- Common bed for a syringe pump's drive, on a 1.5 mm sheet deck. Datum: left support's outer face and the centre line.
- Supports, 55 wide: the left (x 0 to 6) has threads in its foot at x 3, y ±12; the right takes M3 screws from above at x 121, y ±12.
- Syringe block and spacer, x -73.5 to 0, stand astride the bed with a channel 48.6 wide. M3 screws from above at (-69.5, 21), (-21.5, 21), (-69.5, -10), (-36.5, -10).
- All screws from above reach 4.5 below the seating face.
- Deck nuts at x 20.5 and 93.5, y ±23.
- Motor bracket: M3 from below at x 131.5 and 143.5, y ±15.
- Belt passes at x 137.5 through a 14 x 20 deck slot; spills must stay out.
- Grommet, 12 across above the deck, at (-24, 4).
- A cover closes at x 148.
- Couple between the supports: 3.5 N m.
- 500 a year.

Everything that must stay in line stands on this one piece, so it is milled flat from 6061-T6 and anodised, with all its holes from one side in one set-up.

- **Thickness 5 mm:** the screws from above reach 4.5 mm down and must not touch the deck. Bending is slight: 3500 N mm on the section at the deck screws gives 3500 / 197 = 18 MPa.
- **Plan:** 55 mm wide under the supports, then a 48 mm tongue with 0.3 mm each side in the channel. Round reliefs of 3.5 mm radius clear the inner corners, where a cutter can't leave a sharp one.
- **Belt slot:** the same 14 x 20 mm as the deck's, so the bed forms a 5 mm rim against spills.
- **Left support:** its screws come from below, with countersunk heads, because the bed lies flat on the deck.
- **Deck holes:** 3.8 mm, to find nuts in bent sheet.

Four spare M3 holes lie at x 100.5 and 113.5, y ±10.

The model, in OpenSCAD:

```openscad
// Base. The origin is on the underside and the centre line, 41 mm to the right of
// the left support's outer face: add 41 to an x here to get the brief's x.

$fn = 96;

M3_CLEAR = 3.4;
M3_LOOSE = 3.8;
SINK_D = 6.9;
HALF = 27.5;
BASE_T = 5;
LEFT_X = -41;
RIGHT_X = 76;
SUPPORT_T = 6;
RIGHT_T = 8;
BASE_END = 106.5;
TONGUE = 24;
RELIEF_R = 3.5;
DECK_SCREWS = [for (x = [-20.5, 52.5], y = [-23, 23]) [x, y]];
SPARE_HOLES = [for (x = [59.5, 72.5], y = [-10, 10]) [x, y]];
BRACKET_SCREWS = [for (x = [90.5, 102.5], y = [-15, 15]) [x, y]];
SUPPORT_SCREW_Y = 12;
LEFT_SCREWS = [for (i = [-1, 1]) [LEFT_X + SUPPORT_T / 2, i * SUPPORT_SCREW_Y]];
RIGHT_SCREWS = [for (i = [-1, 1]) [RIGHT_X + RIGHT_T / 2, i * SUPPORT_SCREW_Y]];
WIRE_AT = [-65, 4];
WIRE_ROOM = 15;
SHIM_T = 1;
PULLEY_X = RIGHT_X + RIGHT_T + SHIM_T;
BELT_X = PULLEY_X + 11.5;
BELT_SLOT = [14, 20];  // through bracket, deck and base, which rims it against spills
SLOT_R = 3.5;
BLOCK_X = -54;
BLOCK_L = 60.5;
BLOCK_SCREWS = [[-56.5, 21], [-8.5, 21], [-56.5, -10], [-23.5, -10]];
BASE_THREADS = concat(SPARE_HOLES, BRACKET_SCREWS, RIGHT_SCREWS,
                      [for (p = BLOCK_SCREWS) [BLOCK_X + p[0], p[1]]]);

start = BLOCK_X - BLOCK_L + 0.5;
eps = 0.01;

module holes(places, r) {
    for (at = places) translate(at) circle(r);
}

module outline() {
    difference() {
        union() {
            translate([LEFT_X, -HALF]) square([BASE_END - LEFT_X, 2 * HALF]);
            // the tongue under the V-block
            translate([start, -TONGUE]) square([BASE_END - start, 2 * TONGUE]);
        }
        holes([for (i = [-1, 1]) [LEFT_X - RELIEF_R, i * TONGUE]], RELIEF_R);
        translate([BELT_X, 0])
            offset(r = SLOT_R)
                square([BELT_SLOT[0] - 2 * SLOT_R, BELT_SLOT[1] - 2 * SLOT_R], center = true);
        holes(DECK_SCREWS, M3_LOOSE / 2);
        holes(BASE_THREADS, 1.5);
        holes([WIRE_AT], WIRE_ROOM / 2);
        holes(LEFT_SCREWS, M3_CLEAR / 2);
    }
}

// 90 degree countersink, open at the underside
module countersink() {
    translate([0, 0, -eps])
        cylinder(h = (SINK_D - M3_CLEAR) / 2 + eps, r1 = SINK_D / 2 + eps, r2 = M3_CLEAR / 2);
}

difference() {
    linear_extrude(BASE_T) outline();
    for (at = LEFT_SCREWS) translate(at) countersink();
}
```
